Each AC phase of a thyristor bridge needs a conductor on the module's alumina substrate, linking one chip's underside, the phase's lead and a clip from a second chip; at three per module, that is 90,000 a year. Taking the centre of the 8.2 mm square chip as datum, the lead's 7 mm wide foot lies from y = −11.8 to −4.8 mm and within x = −4.1 to 3.9 mm, and the clip's flat covers y = −13.6 to −12 mm and x = −1.4 to 3.2 mm. Other copper, at up to 1000 V to this one, begins at y = 5.4 and −15.2 mm, and copper or the ceramic's edge at 5.3 mm to either side, all under silicone gel; the lead brings 82 A rms, each chip takes 58 A rms, and the chip on this conductor sheds 46 W down through the 0.63 mm ceramic to a cooled baseplate.

Chip, lead and clip stand in one line, so a plain rectangle of 8.6 × 18.6 mm serves all three. I blank it from 0.3 mm oxygen-free copper foil, which is then bonded to the ceramic in a furnace.

The width gives the chip 0.2 mm of copper on each side and still leaves 1 mm to whatever lies beside it. The length runs from 0.3 mm beyond the chip to 0.6 mm beyond the clip's flat, again with 1 mm gaps at both ends.

A chip's 58 A rms in 8.6 × 0.3 = 2.6 mm² is 22 A/mm². Over 10 mm that makes about 0.3 W, small beside the chip's 46 W, and it leaves by the same ceramic. More thickness is not needed for the current.

The corners are rounded to only 0.4 mm. At 1 mm, the chip's square corners would overhang the copper.

CAD program (FreeCAD, mm):

```python
"""Phase track. The chip's centre, the brief's datum, lies at x = 0, y = 6.8 here."""

import FreeCAD as App
import Part
from FreeCAD import Vector

FOIL_T = 0.3
FOIL_R = 0.4
COLUMN_W = 8.6
PHASE_Y = (-7.4, 11.2)

copper = Part.makeBox(
    COLUMN_W,
    PHASE_Y[1] - PHASE_Y[0],
    FOIL_T,
    Vector(-COLUMN_W / 2, PHASE_Y[0], 0),
)
corners = [
    e for e in copper.Edges
    if abs(e.Vertexes[0].Z - e.Vertexes[1].Z) > FOIL_T / 2
]

result = copper.makeFillet(FOIL_R, corners)
Part.show(result)
```
